- Raises a drone's lift propeller above its motor, so that the underside of its hub stands at least 45 mm over the boom. The motor's top face is 25 mm over the boom.
- Datum: that rotating face. It has four M3 threads 8 mm deep on a 15 mm circle, and an 8 mm shaft that stands 5 mm proud.
- Propeller hub: 30 mm across, 7 mm thick, with four 3.2 mm holes on the same circle and a 6 mm centre hole. A 2 mm clamp plate lies on top.
- Load: 104 N of thrust, 3.3 N·m of peak torque, up to 6,500 rpm.
- Four an aircraft, 160 a year, used in rain.

At 6,500 rpm the propeller must run true, so both centring features are turned on one part of 6061-T6, then anodised.

- **Height 25 mm.** The hub needs at least 20. With 25, a stock M3 x 40 screw passes plate, hub and spacer, 34 mm in all, and holds with 6 mm of the 8 mm thread.
- **Diameter 22 mm.** This leaves 1.9 mm of metal outside the screw holes, the same as between them and the bore.
- **Bore 8 mm**, 15 mm deep, centres the part on the motor's shaft.
- **Pilot 5.96 mm across and 3 mm high**, chamfered, centres the propeller in its 6 mm hole.
- **Four 3.2 mm through holes**, drilled in a jig. Even without friction, peak torque puts 3.3 / (4 x 0.0075) = 110 N on each screw.

The part in OpenSCAD (millimetres):

```openscad
// Propeller spacer.

$fn = 96;

SPACER_BORE = 15;
SHAFT_D = 8;
SPACER_D = 22;
SPACER_H = 25;
PROP_PCD = 15;
PROP_PILOT = 6;
PILOT_H = 3;
PILOT_CHAMFER = 0.5;
SCREW_D = 3.2;
eps = 0.01;

// A cylinder along z, its top edge chamfered.
module chamfered_peg(d, z0, z1, c) {
    translate([0, 0, z0])
        hull() {
            cylinder(d = d, h = z1 - z0 - c);
            cylinder(d = d - 2 * c, h = z1 - z0);
        }
}

module round_pattern(pcd, count = 4, start = 45) {
    for (k = [0 : count - 1])
        rotate([0, 0, start + 360 * k / count])
            translate([pcd / 2, 0, 0])
                children();
}

difference() {
    union() {
        cylinder(d = SPACER_D, h = SPACER_H);
        // centres the propeller
        chamfered_peg(PROP_PILOT - 0.04, SPACER_H - eps, SPACER_H + PILOT_H, PILOT_CHAMFER);
    }

    // over the motor's shaft
    translate([0, 0, -eps])
        cylinder(d = SHAFT_D, h = SPACER_BORE + eps);

    round_pattern(PROP_PCD)
        translate([0, 0, -eps])
            cylinder(d = SCREW_D, h = SPACER_H + 2 * eps);
}
```
